- Connects a vacuum oven's chamber to the gauge on its roof, and should keep the chamber's heat away from the gauge.
- Both ends enter compression fittings for 6.35 mm tube. The tube stops 7.5 mm inside the nose; the nut reaches 7 mm past it and seals with a brass ferrule that bites into the tube.
- Datum: the nose of the gauge's fitting, which looks straight at the cabinet's side, 124 mm away. A fixed flange of the cabinet stands there; the side panel's opening starts 26.5 mm below the nose's axis.
- The chamber's fitting looks the same way. Its nose is 137 mm further back, 119.5 mm lower and 17.5 mm further from the panel.
- When hot, the chamber's end moves back by about 1 mm, and up by nearly as much.
- Contents: air, nitrogen and water vapour, from 1 mbar up to atmosphere.
- The tube must go in after both fittings are fixed. One per oven, 600 a year.

Since both fittings look the same way, a plain U joins them, and both ends can be pushed in at once from the panel's side. The tube first goes through the opening and is lifted behind the flange, where it takes up 35 mm of the 124. I bend it from soft copper, 6.35 x 0.8 mm, which a brass ferrule can bite into.

The U lies in one slanting plane. Its span is 181.8 mm, from 137 back and 119.5 down. The legs are 31.5 and 49 mm to the centre line, the difference being the 17.5 mm between the noses. Both bends have a 14.3 mm radius, so one setting of the bender makes the part.

The span runs 24 mm in front of the gauge's nose. That leaves 9.7 mm of straight tube before the bend, and the nut needs 7.

About 220 mm of bare tube gives off heat to the bay's air on the way to the gauge, whose temperature is still to be measured. The long span also flexes with the chamber's movement, about 1 mm back and 1 mm up, which is nearly all across it.

CAD program (OpenSCAD, mm):

```openscad
// Gauge tube. The origin is where the centre lines of first leg and span meet, 24 mm in front of the nose of the gauge's fitting.
// z points into the fittings, x along the span to the chamber's end.

$fn = 96;

CAB_H = 553;
FOOT_H = 15;
TOP = FOOT_H + CAB_H;
MID_Z = FOOT_H + CAB_H / 2;
AXIS_Y = 401;
FLANGE_X = 24;
BORE = 305;
WALL = 3;
HALF = BORE / 2 + WALL;
STUB_X = 422;
STUB_L = 86;
STUB_Z = 120;
TUBE_D = 6.35;
TUBE_WALL = 0.8;
TUBE_R = 14.3;
COMP_SOCKET = 7.5;
GAUGE_AT = [309, 144];
BOSS_L = 24;
CONNECTOR_L = 18;
ELBOW_DROP = 13;
ELBOW_L = 20;
TUBE_LOOP = 24;
eps = 0.01;

STUB_Y = AXIS_Y - HALF - STUB_L;
STUB_NOSE = [FLANGE_X + STUB_X, STUB_Y - CONNECTOR_L, MID_Z + STUB_Z];
ELBOW_NOSE = [GAUGE_AT[0], GAUGE_AT[1] - ELBOW_L, TOP - BOSS_L - ELBOW_DROP];

// First leg, span and second leg, on the centre line.
first = TUBE_LOOP + COMP_SOCKET;
span = norm([STUB_NOSE[0] - ELBOW_NOSE[0], STUB_NOSE[2] - ELBOW_NOSE[2]]);
second = first + STUB_NOSE[1] - ELBOW_NOSE[1];

// Quarter bend in the XZ plane, starting at the given angle.
module bend(r, start) {
    rotate([90, 0, 0])
        rotate([0, 0, start])
            rotate_extrude(angle = 90)
                translate([TUBE_R, 0])
                    circle(r);
}

// Solid rod along the centre line, with both ends lengthened by over.
module run(r, over = 0) {
    translate([0, 0, TUBE_R - eps])
        cylinder(r = r, h = first - TUBE_R + eps + over);
    translate([TUBE_R, 0, TUBE_R])
        bend(r, 180);
    translate([TUBE_R - eps, 0, 0])
        rotate([0, 90, 0])
            cylinder(r = r, h = span - 2 * TUBE_R + 2 * eps);
    translate([span - TUBE_R, 0, TUBE_R])
        bend(r, 270);
    translate([span, 0, TUBE_R - eps])
        cylinder(r = r, h = second - TUBE_R + eps + over);
}

difference() {
    run(TUBE_D / 2);
    run(TUBE_D / 2 - TUBE_WALL, over = 1);
}
```
